The lid of a boat's diesel tank, 400 a year, is welded to a folded shell and two end plates that together measure 1,280 mm athwart and 1,076 mm along the boat, and to four baffles across the tank, 107 and 321 mm to either side of its middle. From that middle (x to starboard, y forward), a filler neck with a 32 mm bore stands at x = -560, y = 0, and threaded spuds with a 16 mm bore at (-150, -370), (0, 214), (560, 420) and (150, -420). Each tank is leak-tested at 20 kPa and then carries diesel in salt air for years.

The lid is a flat sheet, laser-cut from 3 mm 5052. This alloy welds well and stands diesel and salt air.

The test pressure sets the thickness. The baffles hold the sheet every 214 mm, so about 211 mm are free. Bending there is 0.5 x 0.02 x (211/3)² = 49 MPa, which the sheet still bears where welding has softened it. Without the baffles the free span would be 1,070 mm and the sheet would yield.

The sheet closes the tank, so nobody reaches the baffles from inside, and a plain sheet would lie on them unwelded. It therefore has a row of fourteen slots over each baffle, 5 x 40 mm and 80 mm between centres, which are welded full onto the baffle's edge.

It measures 1,280 x 1,076 mm, flush with shell and end plates, so the seam is an outside corner that a welder reaches all round.

The holes are 34 mm for the neck and 18 mm for the spuds, 2 mm more than their bores. Neck and spuds stand on the sheet and are welded round the outside, and a small offset doesn't narrow the passage. These holes lie clear of the baffles, so dip tubes and sender go straight down.

The model, in build123d:

```python
"""Tank top."""

from build123d import *

FILL_HOSE = (38, 48)
TANK_LONG = 1070
TANK_SHEET = 3
TANK_WIDE = 640
TANK_BAFFLES = (-321, -107, 107, 321)
WELD_SLOT, WELD_SLOTS_AT = (40, 5), range(-520, 521, 80)  # a row over each baffle, welded full onto its edge
TANK_NECK = (-560, 0)
TANK_SPUDS = {"Fuel pickup": (-150, -370), "Fuel return": (0, 214), "Vent elbow": (560, 420), "Fuel sender": (150, -420)}
FILLER, SPUD = (48, FILL_HOSE[0], 32, 70), (32, 16, 16)  # filler: collar, tail, bore, height; spud: outside, thread, height

with BuildPart() as top:
    with BuildSketch():
        Rectangle(2 * TANK_WIDE, TANK_LONG + 2 * TANK_SHEET)
        with Locations(TANK_NECK):
            Circle(FILLER[2] / 2 + 1, mode=Mode.SUBTRACT)
        with Locations(*TANK_SPUDS.values()):
            Circle(SPUD[1] / 2 + 1, mode=Mode.SUBTRACT)
        with Locations(*[(x, y) for y in TANK_BAFFLES for x in WELD_SLOTS_AT]):
            SlotOverall(*WELD_SLOT, mode=Mode.SUBTRACT)
    extrude(amount=TANK_SHEET)

result = top.part
```
